Upright wall, one on each side of the central box in a lifting robot's frame. Heights are from the floor; y runs rearward from the drive axle.

- Stands on a base plate whose top is at 38 mm and carries a deck whose underside is at 263.
- Closes against cross plates at y = -294 and y = 186. An outrigger plate meets its outer face at y = 106 to 114, over the full height.
- Above this wall the deck begins at y = -228. Ahead of y = -250, nothing may rise above 190, where a cover steps in below a laser scanner's view.
- Two M12 x 1 proximity switches pass through the left wall at y = -116, at heights of 187 and 247. One drawing should serve both sides.
- Takes up to 7 kN down from the deck.
- Dry indoor use; 400 a year.

The wall is a flat shape with two hole positions that matter, so I laser-cut it from 8 mm S355 and weld it in. It is 480 mm long and 225 high. The front end steps down to 170, under the scanner's view, with an R40 inner corner so that the step doesn't start a crack. At y = -250, where the cover steps in, that corner is down to 174.

Two rounded windows take out 1.6 kg. I place them round what the wall has to hold. The rear one ends at y = 75, which leaves solid plate where the outrigger is welded. Between the windows stands a 70 mm pillar, and the switch threads lie on its line. If all 7 kN went down that pillar, it would see 7,000 / (70 x 8) = 12.5 MPa.

The M12 x 1 threads are tapped straight into the 8 mm plate, eight turns each. Both walls get them, so there is no left and right to mix up.

The model, in OpenSCAD:

```openscad
// Side wall, drawn flat: x runs rearward from the drive axle, and y is the height above the floor.

$fn = 96;

CLEARANCE = 30;
THIN = 8;
THICK = 12;
FRONT_Y = -294;
DECK_TOP = 275;
DECK_FRONT = -228;
FRAME_SHOULDER = 170;
CHEEK_W = 72;
PIVOT_Y = 150;
STROKE = 60;
OVERRUN = 3;
GUIDE_R = 232;
GUIDE_BUSH_FLANGE_T = 4;  // ISO 2795
GUIDE_BELOW = 7;
GUIDE_ABOVE = 88;
COLLAR_L = 12;
SWITCH_LAG = 2;

function polar(r, angle) = [r * cos(angle), r * sin(angle)];

FLOOR_Z = CLEARANCE + THIN;
DECK_Z = DECK_TOP - THICK;
REAR_Y = PIVOT_Y + CHEEK_W / 2;
GUIDE_SHOULDER_Z = DECK_TOP + GUIDE_ABOVE + GUIDE_BUSH_FLANGE_T;
TRAVEL = STROKE + 2 * OVERRUN;
GUIDE_L = GUIDE_ABOVE + GUIDE_BELOW + 2 * GUIDE_BUSH_FLANGE_T + TRAVEL;
COLLAR_Z = GUIDE_SHOULDER_Z - GUIDE_L - COLLAR_L;
LIMIT_Z = [for (up = [0, STROKE]) COLLAR_Z + OVERRUN + up - SWITCH_LAG];
LIFT_ANGLES = [90, 210, 330];
GUIDES = [for (a = LIFT_ANGLES) polar(GUIDE_R, a)];
LIMIT_HOLES = [for (z = LIMIT_Z) [GUIDES[1][1], z]];

module holes(points, d) {
    for (p = points)
        translate(p) circle(d = d);
}

module window(across, along, at, r) {
    translate(at)
        offset(r = r)
            square([across - 2 * r, along - 2 * r], center = true);
}

// Rounds the inner corners of a profile.
module fillet_inside(r) {
    offset(r = -r) offset(delta = r) children();
}

linear_extrude(THIN)
    difference() {
        fillet_inside(40)
            polygon([
                [FRONT_Y, FLOOR_Z],
                [REAR_Y, FLOOR_Z],
                [REAR_Y, DECK_Z],
                [DECK_FRONT, DECK_Z],
                [DECK_FRONT, FRAME_SHOULDER],
                [FRONT_Y, FRAME_SHOULDER]
            ]);
        window(70, 110, [-180, 130], 25);
        window(150, 130, [0, 145], 35);
        holes(LIMIT_HOLES, 12);
    }
```
